- First reduction of the drive that rolls a robot's forearm: a motor pinion turns this wheel, which turns the shaft it sits on.
- Datum: the shaft's shoulder; distances run forward from it.
- Shaft: 15.02 mm, 20 mm long up to the next bearing; key 4 × 4 × 16 centred at 9.5 mm, seated 2.5 mm deep.
- Motor pinion: module 0.8, 16 teeth, centre distance 57.6 mm, teeth from 4 to 18 mm.
- Reduction: 8 to 1.
- Room: 57 mm radius. Another gear's face lies 2.1 mm behind the shoulder. That gear's screw heads reach 3.5 mm in front of the shoulder, and pass no nearer than 32 mm to the shaft's axis.
- Torque: 6.4 N m rated, 12.8 peak, both directions; 375 rpm.
- Backlash: 0.04 mm, set by moving the motor.
- Grease-filled case.
- 400 a year.

The ratio gives 128 teeth of module 0.8 and a tip diameter of 104 mm, which leaves 5 mm to the edge of the room. Peak tooth force is 12.8/0.0512 = 250 N. On a 10 mm face that is only 250/(10 × 0.8) = 31 MPa before the form factor, so the face can be narrow. It runs from 6 to 16 mm and stays inside the pinion's length.

The key needs more length than the teeth do. A 28 mm hub makes the wheel 18 mm long, enough to cover the whole key. If the key alone carried the torque, its side would see 1,707 N/(12 × 1.5) = 95 MPa. The shrink fit on the shaft takes part of that.

The wheel is turned, broached, hobbed and case-hardened in 16MnCr5. Its bore and teeth are then ground, because hardening distorts them by some hundredths of a millimetre, as much as the 0.02 mm shrink fit and the 0.04 mm backlash. The disc is left solid. The hub's rear end keeps the toothed rim 8 mm clear of the gear behind it, and the disc 6 - 3.5 = 2.5 mm clear of that gear's screw heads.

The part in FreeCAD (millimetres):

```python
"""Axis 4 wheel. The shaft's shoulder lies at z = -34, and z runs forward."""

import math

import FreeCAD as App
import Part
from FreeCAD import Vector

SET_MESH = 0.04
PRESSURE_ANGLE = 20
KEY_WIDTH, KEY_HEIGHT, KEY_DEPTH = 4, 4, 2.5  # DIN 6885
MODULE, TEETH = 0.8, 128
TEETH_START, TEETH_END = -28, -18
START, END = -34, -16
HUB_DIAMETER = 28
BORE_DIAMETER = 15
EDGE = 0.5


def polar(radius, angle, z):
    return Vector(radius * math.cos(math.radians(angle)), radius * math.sin(math.radians(angle)), z)


def tooth_angle(module, teeth, radius, backlash):
    """Half the angle, in radians, that an involute tooth spans at a radius."""
    pitch, pressure = module * teeth / 2, math.radians(PRESSURE_ANGLE)
    there = math.acos(min(1, pitch * math.cos(pressure) / radius))
    thickness = module * math.pi / 2 - backlash / 2
    return thickness / (2 * pitch) + math.tan(pressure) - pressure - math.tan(there) + there


def make_gear():
    """A disc with involute spur teeth, one of them on x."""
    root = MODULE * (TEETH / 2 - 1.25)
    tip = root + 2.25 * MODULE
    flank = [(r, math.degrees(tooth_angle(MODULE, TEETH, r, SET_MESH))) for r in (root, (root + tip) / 2, tip)]
    step, edges = 360 / TEETH, []
    for k in range(TEETH):
        up, down = ([polar(r, k * step + side * angle, TEETH_START) for r, angle in flank] for side in (-1, 1))
        next_root = polar(root, (k + 1) * step - flank[0][1], TEETH_START)
        edges += [
            Part.Arc(*up).toShape(),
            Part.LineSegment(up[2], down[2]).toShape(),
            Part.Arc(*reversed(down)).toShape(),
            Part.LineSegment(down[0], next_root).toShape(),
        ]
    return Part.Face(Part.Wire(edges)).extrude(Vector(0, 0, TEETH_END - TEETH_START))


hub = Part.makeCylinder(HUB_DIAMETER / 2, END - START, Vector(0, 0, START))
bore = Part.makeCylinder(BORE_DIAMETER / 2, END - START, Vector(0, 0, START))
wheel = make_gear().fuse(hub).cut(bore)

# Chamfer the hub and the bore at both ends
rims = [e for e in wheel.Edges
        if isinstance(e.Curve, Part.Circle) and min(abs(e.CenterOfMass.z - z) for z in (START, END)) < 1e-4]
wheel = wheel.makeChamfer(EDGE, rims)

keyway_top = BORE_DIAMETER / 2 + KEY_HEIGHT - KEY_DEPTH + 0.3
keyway = Part.makeBox(keyway_top, KEY_WIDTH, END - START, Vector(0, -KEY_WIDTH / 2, START))

result = wheel.cut(keyway)
Part.show(result)
```
